The lifting carriage of our stacker crane has two long floor tubes, open at both ends. I need a closure for these ends. The tube is 100 mm wide and 200 mm high outside, with a 6 mm wall and outer corners of 12 mm radius. The closure carries no load, but it must cover the cut edges, keep out anything wider than 25 mm and stay on for the crane's life. The carriage is welded and then painted as a whole, and works in a dry hall. Four tube ends per crane make 400 closures a year.

A plastic plug could work loose, and it couldn't go in until after painting. As the carriage is welded anyway, I close the tube with a welded plate of S235.

It is 100 x 200 mm with 12 mm corners, so it follows the tube's outline and gives the welder an even edge all round. At 5 mm it is close to the tube's 6 mm wall, so both sides of the seam heat alike.

A 20 mm hole, 60 mm below the centre, stays under the 25 mm allowed. The laser cuts it with the outline. Tumbling breaks the edges before welding.

CAD program (build123d, mm):

```python
"""Sill cap."""

from build123d import *

def span(u0, u1, v0, v1):
    return [(u0, v0), (u1, v0), (u1, v1), (u0, v1)]


SILL_W, SILL_H, SILL_WALL = 100, 200, 6
CAP_T = 5


def centred(length, width):
    return span(-length / 2, length / 2, -width / 2, width / 2)


def blank(outline, *holes, corner=0):
    """A flat outline (corners, or a diameter) with sets of holes, each (diameter, centres)."""
    with BuildSketch() as sketch:
        if isinstance(outline, list):
            Polygon(*outline, align=None)
        else:
            Circle(outline / 2)
        if corner:
            fillet(sketch.vertices(), corner)
        for diameter, centres in holes:
            with Locations(*centres):
                Circle(diameter / 2, mode=Mode.SUBTRACT)
    return sketch.sketch


with BuildPart() as part:
    extrude(blank(centred(SILL_W, SILL_H), (20, [(0, -60)]), corner=2 * SILL_WALL), CAP_T)

result = part.part
```
